- Job: a beam that reaches out level from the flat steel wall of a robot's pedestal and carries the torch cleaner.
- Datum: the wall's face. The beam's top lies 803 mm above the floor.
- A foot 80 mm wide and 120 mm long (along the beam) stands on top, its middle 620 mm out. The cleaner on it weighs 16 kg and ends 586 mm above the beam.
- A post 60 mm square, 4 kg, stands on top with its middle 835 mm out.
- Worst load: a fitter leans sideways on the cleaner's top with 500 N. The cleaner may move by less than 1 mm there.
- Welding cell, indoors, with spatter.
- 500 needed a year.

Dead weight hardly matters here; twist does. The fitter's push acts 656 mm above the beam's middle and turns it with 328 N m.

A closed section resists that. In 100 × 140 × 5 mm tube, the twist over 620 mm is 328,000 × 620 / (80,000 × 7.15 million) = 0.36 mrad, or 0.23 mm at the cleaner's top. Sideways bending adds 0.05 mm. An open channel of the same size and wall would be some 500 times softer in twist.

The 100 mm width, less two corner radii of 10 mm, gives the cleaner's foot just the 80 mm of flat that it needs. The length of 880 mm carries the post and ends 15 mm beyond it.

The material is S235, which welds readily to the steel wall. The tube is sawn square and its cut edges are broken by 0.5 mm. The wall's own give comes on top of these figures, and so does that of the beam's 5 mm top, which flexes as the cleaner's foot tips. Both have to be measured.

The model, in build123d:

```python
"""Outrigger, drawn standing on end: the wall's face is z = 0, z runs out along the beam, x is its width and y its height."""

import math
from build123d import *

EDGE = 0.5
HAND_HOLE = 40


def cut_rims(part):
    """The outline and each opening that takes a hand, on the lowest face and on the highest."""
    level = part.faces().filter_by(Plane.XY).sort_by(Axis.Z)
    return [[face.outer_wire(), *(wire for wire in face.inner_wires() if wire.length > math.pi * HAND_HOLE)] for face in (level[0], level[-1])]


def break_edges(part):
    add(part.chamfer(EDGE, None, [edge for rims in cut_rims(part) for rim in rims for edge in rim.edges()]), mode=Mode.REPLACE)


OUTRIGGER = (100, 140, 5, 880)


def hollow_section(width, height, wall_thickness, length):
    with BuildPart() as tube:
        with BuildSketch():
            RectangleRounded(width, height, 2 * wall_thickness)
            RectangleRounded(width - 2 * wall_thickness, height - 2 * wall_thickness, wall_thickness, mode=Mode.SUBTRACT)
        extrude(amount=length)
        break_edges(tube.part)
    return tube.part


result = hollow_section(*OUTRIGGER)
```
